This is the floor of a benchtop orbital shaker. It stands on four rubber feet, carries the cast drive unit and closes the housing from below. Datum: centre of the floor's underside, x to the right, y to the rear.

- Feet, 42 mm across: M5 screws from below at (±147, ±149).
- Drive unit: M5 threads at (±110, ±130).
- Welded housing: M5 nuts in its legs at (±145.5, ±95).
- Two M4 earth studs: (-68, 24) and (-68, 2).

The housing measures 347.6 x 352.6 mm inside and its lower edge lies 19 mm up. Cooling air must leave between the two. On left and right, for 110 mm each way from the middle, the housing folds inward at that height as a hand grip, and fingers must get under it. Fully loaded, the machine weighs 226 N. It is wiped with water and 70% ethanol. We build 1,000 a year.

The pan has to carry the drive, let air out and leave room for hands. It is 1.5 mm DC01 steel, laser-cut, folded and powder-coated. At 340 x 345 mm it leaves a 3.8 mm air gap inside the housing at the front, the rear and the corners.

The front and rear walls are 24 mm high. They overlap the housing's lower edge by 5 mm, so drips from that edge fall outside the pan. The side walls drop to 18 mm over a length of 222 mm and pass 1 mm below the grips. A 92 mm notch in each side takes the wall away where the fingers go in.

The sheet would hold only 1.5 / 0.8, about two turns of an M5 thread. The foot holes are therefore 6.4 mm, for clinch nuts. The housing's holes are 6.6 mm, which gives its M5 screws 0.8 mm of play a side for the errors of a welded part. All these holes lie clear of the bends.

The model, in build123d:

```python
"""Pan."""

from build123d import *

MIN = (Align.CENTER, Align.CENTER, Align.MIN)
CLEAR = {3: 3.4, 4: 4.5, 5: 5.5, 6: 6.6}  # screw holes, ISO 273 medium
CLINCH_HOLE = {3: 4.2, 5: 6.4}
STUD_D = 4
SEAM = 0.2  # gap between two flanges at a folded corner


def corners(x, y):
    return [(-x, -y), (x, -y), (x, y), (-x, y)]


FOOT_H = 12
FEET = corners(147, 149)
PAN_W, PAN_D, PAN_H, PAN_T = 340, 345, 24, 1.5
NOTCH_L, NOTCH_X = 92, 166
BODY_H = 80
BODY_TOP = 111
BODY_Z = BODY_TOP - BODY_H
LEG_L = 220
LEG_SCREWS, LEG_ROOM = corners(145.5, 95), 1
PAN_EARTHS = [(-68, 24), (-68, 2)]
BASE_SCREWS = corners(110, 130)


def section(points, t):
    """Section of a sheet bent at an inside radius of one thickness; its outer corners run anticlockwise."""
    with BuildSketch() as sketch:
        with BuildLine():
            FilletPolyline(points, radius=2 * t)
            offset(amount=t, side=Side.LEFT)
        make_face()
    return sketch.sketch


def channel(width, height, length, t):
    """A U along y that stands on z = 0."""
    with BuildPart() as part:
        with BuildSketch(Plane.XZ):
            add(section([(-width / 2, height), (-width / 2, 0), (width / 2, 0), (width / 2, height)], t))
        extrude(amount=length / 2, both=True)
    return part.part


def folded_box(width, depth, height, t):
    """A sheet with four flanges over square reliefs; front and rear cover the ends of the sides."""
    with BuildPart() as part:
        for across, along, wall, turn in ((width, depth, depth - 2 * (t + SEAM), 0), (depth, width, width, 90)):
            add(channel(across, height, along - 4 * t, t), rotation=(0, 0, turn))
            with Locations((0, 0, 2 * t)), PolarLocations((across - t) / 2, 2, turn):
                Box(t, wall, height - 2 * t, align=MIN)
    return part.part


def pan_holes():  # for feet, drive base, housing and earth studs
    with BuildSketch() as sketch:
        for places, d in ((FEET, CLINCH_HOLE[5]), (BASE_SCREWS, CLEAR[5]), (LEG_SCREWS, CLEAR[6]), (PAN_EARTHS, STUD_D)):
            with Locations(places):
                Circle(d / 2)
    return sketch.sketch


with BuildPart() as part:
    add(folded_box(PAN_W, PAN_D, PAN_H, PAN_T))  # corners folded shut without a weld bead
    with PolarLocations(NOTCH_X, 2):  # mouths of the hand grips
        Box(10, NOTCH_L, PAN_H, align=(Align.MIN, Align.CENTER, Align.MIN), mode=Mode.SUBTRACT)
    with Locations((0, 0, BODY_Z - LEG_ROOM - FOOT_H)):  # the sides pass under the grips
        Box(PAN_W, LEG_L + 2 * LEG_ROOM, PAN_H, align=MIN, mode=Mode.SUBTRACT)
    extrude(pan_holes(), PAN_T, mode=Mode.SUBTRACT)

result = part.part
```
